- Stiffens a welded box girder at seven places along its length.
- Inside the girder: webs 220 apart, flanges 180 apart.
- At five of them, 20 mm plates stand in line with it against both webs from outside; at one, against a single web; at the middle one, against neither.
- It passes up to 77 kN of vertical shear between them: a load's foot set down by crane.
- Long welds may run in the girder's inner corners.
- Air must be able to pass from one end of the girder to the other.
- Goes in before the last flange closes the box, so it can be reached only from the open side.
- 840 a year.

The force should run straight from one outside plate to the other, so this plate is also 20 mm thick and stands in their line. It is 220 x 180, which fills the box and squares the webs while they are welded.

All four corners are cut off by 20 mm to pass the long corner welds. An 80 mm hole in the middle joins the girder's chambers. At the hole 100 mm of height remains, or 2,000 mm², so 77 kN gives a mean shear of 38 MPa. S235 is ample and welds to the rest of the girder without special care.

Plasma cuts outline and hole in one run. The shape is symmetrical both ways, so none of the 840 can be put in the wrong way round.

The part in FreeCAD (millimetres):

```python
"""Girder diaphragm."""

import FreeCAD as App
import Part
from FreeCAD import Vector

FRAME_H = 260
WEB_T = 20
FLAT_T = 40
GIRDER_BOX = 250
GIRDER_WEB = 15
WEB_H = FRAME_H - 2 * FLAT_T
SNIPE = 20
MANHOLE_D = 80


def diaphragm(width, height):
    """Its sniped corners pass the long welds and vent the box."""
    x = width / 2
    z = -WEB_T / 2
    outline = Part.makePolygon([
        Vector(-x + SNIPE, 0, z),
        Vector(-x, -SNIPE, z),
        Vector(-x, -height + SNIPE, z),
        Vector(-x + SNIPE, -height, z),
        Vector(x - SNIPE, -height, z),
        Vector(x, -height + SNIPE, z),
        Vector(x, -SNIPE, z),
        Vector(x - SNIPE, 0, z),
        Vector(-x + SNIPE, 0, z),
    ])
    plate = Part.Face(outline).extrude(Vector(0, 0, WEB_T))
    manhole = Part.makeCylinder(MANHOLE_D / 2, WEB_T, Vector(0, -height / 2, z))
    return plate.cut(manhole)


def make_girder_diaphragm():
    return diaphragm(GIRDER_BOX - 2 * GIRDER_WEB, WEB_H)


result = make_girder_diaphragm()
Part.show(result)
```
